Four motor leads have to be soldered to a receptacle on top of a servo motor, and this part is the box between the two. Origin: middle of its foot, on a flat land 60 mm wide; x runs along the motor.

In the land are a lead hole with a 17 mm grommet at x = -7.5, an earth screw with its lug at x = +8.5, and two M4 threads at y = ±13. The receptacle above has a flange 41 mm square, sealed to the box by a rubber gasket of the same outline, 2 mm thick and 1.55 mm when squeezed, M3 screws on a 33 mm square, a barrel 27 mm across reaching 5 mm below the flange, and cups 11 mm below it. The leads are 2.4 mm thick and need loops, so that the receptacle can be lifted 29 mm for soldering.

The top may stand at most 45 mm above the land. Someone screws a threaded plug on and off at every hire, in dust and spray; water must stay out. 5,000 a year.

Lead slack sets the height. With the cups hanging 11 mm down, 35.5 mm leaves over 20 mm above the floor for the loops. The box is die cast in A380, which gives the drafted room, corner columns and window in one shot; only foot and top are faced.

It tapers from 48.5 mm square at the foot to 45 mm at the top. The two M4 screws go inside, through a 4 mm floor, so no screw hole lies outside the seal. A slot-shaped window, 34 x 18 mm, sits between them and frees both grommet and earth lug. Round it, a groove in the foot takes an O-ring of 39 x 2.

Each corner column has an M3 thread from above, drilled 9 mm deep. From the foot the columns are cored 22.5 mm up to keep the metal even. About 3.5 mm of metal stays between core and thread, so no water path opens.

The model, in build123d:

```python
"""Power riser."""

import math
from build123d import *

STOCK = 0.5
BLEND = 1.5  # inside corners of die castings
RING_CORD = 2
RING_GROOVE_W = 2.8
RING_GROOVE_DEEP = 1.5
RISER_FOOT = 48.5
RISER_TOP = 45
RISER_HIGH = 35.5
RISER_R = 2
RISER_FLOOR, RISER_CORE_D, RISER_CORE_AT, RISER_CORE_DEEP = 4, 5.5, 18.5, 22.5
RISER_SCREW_AT, RISER_HOLE = 13, 4.5
WINDOW_LONG, WINDOW_W = 34, 18  # in the riser's floor
RISER_RING_BORE = 39  # an O-ring in its foot
RISER_RING_R = (RISER_RING_BORE + RING_CORD) / 2
POWER_PLUG = (37, 41, 33, 31, 27)  # YD32, 4 pins
PLUG_SCREW_THREAD, PLUG_SCREW_DRILL, PLUG_BOSS_R, PLUG_LAND = 7, 9, 3, 2
BASE = (Align.CENTER, Align.CENTER, Align.MIN)


def pinwheel(x, y):
    return [(x, y), (-y, x), (-x, -y), (y, -x)]


def square(side):
    return pinwheel(side / 2, side / 2)


def lean(depth, angle):
    return depth * math.tan(math.radians(angle))


RISER_SCREWS = (-RISER_SCREW_AT, RISER_SCREW_AT)


def outline(points, plane=Plane.XY):
    """A closed outline; a third number rounds that corner."""
    with BuildSketch(plane) as sketch:
        Polygon(*[p[:2] for p in points], align=None)
        for x, y, radius in (p for p in points if len(p) > 2):
            fillet(sketch.vertices().sort_by_distance((x, y))[0], radius)
    return sketch.sketch


def half_section(points):
    """Radius and height of a round piece, to be revolved about z."""
    return outline(points, Plane.XZ)


def band(inner, outer, low, high):
    return half_section([(inner, low), (outer, low), (outer, high), (inner, high)])


def core_pin(d, start, end, draft=2):
    """A cored hole, d across at its mouth."""
    with BuildPart() as pin:
        revolve(half_section([(0, start), (d / 2, start), (d / 2 - lean(abs(end - start), draft), end, BLEND), (0, end)]), Axis.Z)
    return pin.part


def tapped(m, pitch, thread, drilled):
    """A blind tapped hole along +z, with the point of its drill."""
    core = round(m - pitch, 1) / 2
    with BuildPart() as hole:
        revolve(half_section([(0, 0), (m / 2, 0), (m / 2, thread), (core, thread), (core, drilled), (0, drilled + lean(core, 20))]), Axis.Z)
    return hole.part


def plug_room(plug):
    """The opening under a receptacle, with a boss for each of its screws"""
    with BuildSketch() as room:
        Rectangle(plug[1] - 2 * PLUG_LAND, plug[1] - 2 * PLUG_LAND)
        with Locations(*square(plug[2] + 5)):
            RectangleRounded(5 + 2 * PLUG_BOSS_R, 5 + 2 * PLUG_BOSS_R, PLUG_BOSS_R, mode=Mode.SUBTRACT)
        fillet([v for v in room.vertices() if max(abs(v.X), abs(v.Y)) > plug[2] / 2 + 1], 1.4)
    return room.sketch


def riser_casting():
    """The riser as it leaves the die, z up from its foot."""
    top = RISER_HIGH + STOCK
    with BuildPart() as casting:
        with BuildSketch(Plane.XY.offset(-STOCK)):
            RectangleRounded(RISER_FOOT, RISER_FOOT, RISER_R + 1)
        with BuildSketch(Plane.XY.offset(top)):
            RectangleRounded(RISER_TOP, RISER_TOP, RISER_R)
        loft()
        extrude(Plane.XY.offset(top) * plug_room(POWER_PLUG), amount=RISER_FLOOR - top, taper=1.3, mode=Mode.SUBTRACT)
        fillet(casting.edges().filter_by_position(Axis.Z, RISER_FLOOR - 0.1, RISER_FLOOR + 0.1), 0.5)
        with BuildSketch(Plane.XY.offset(RISER_FLOOR)):
            SlotOverall(WINDOW_LONG, WINDOW_W)
        extrude(amount=-RISER_FLOOR - STOCK, taper=3, mode=Mode.SUBTRACT)
        with Locations(*square(2 * RISER_CORE_AT)):  # the corners are cored from the foot
            add(core_pin(RISER_CORE_D, -STOCK, RISER_CORE_DEEP), mode=Mode.SUBTRACT)
    return casting.part


with BuildPart() as riser:
    add(riser_casting())
    Box(2 * RISER_FOOT, 2 * RISER_FOOT, RISER_HIGH, align=BASE, mode=Mode.INTERSECT)
    revolve(band(RISER_RING_R - RING_GROOVE_W / 2, RISER_RING_R + RING_GROOVE_W / 2, 0, RING_GROOVE_DEEP), Axis.Z, mode=Mode.SUBTRACT)
    with Locations(*[(0, y, RISER_FLOOR) for y in RISER_SCREWS]):
        Hole(RISER_HOLE / 2, RISER_FLOOR + 1)
    with Locations(*[Pos(x, y, RISER_HIGH) * Rot(X=180) for x, y in square(POWER_PLUG[2])]):
        add(tapped(3, 0.5, PLUG_SCREW_THREAD, PLUG_SCREW_DRILL), mode=Mode.SUBTRACT)

result = riser.part
```
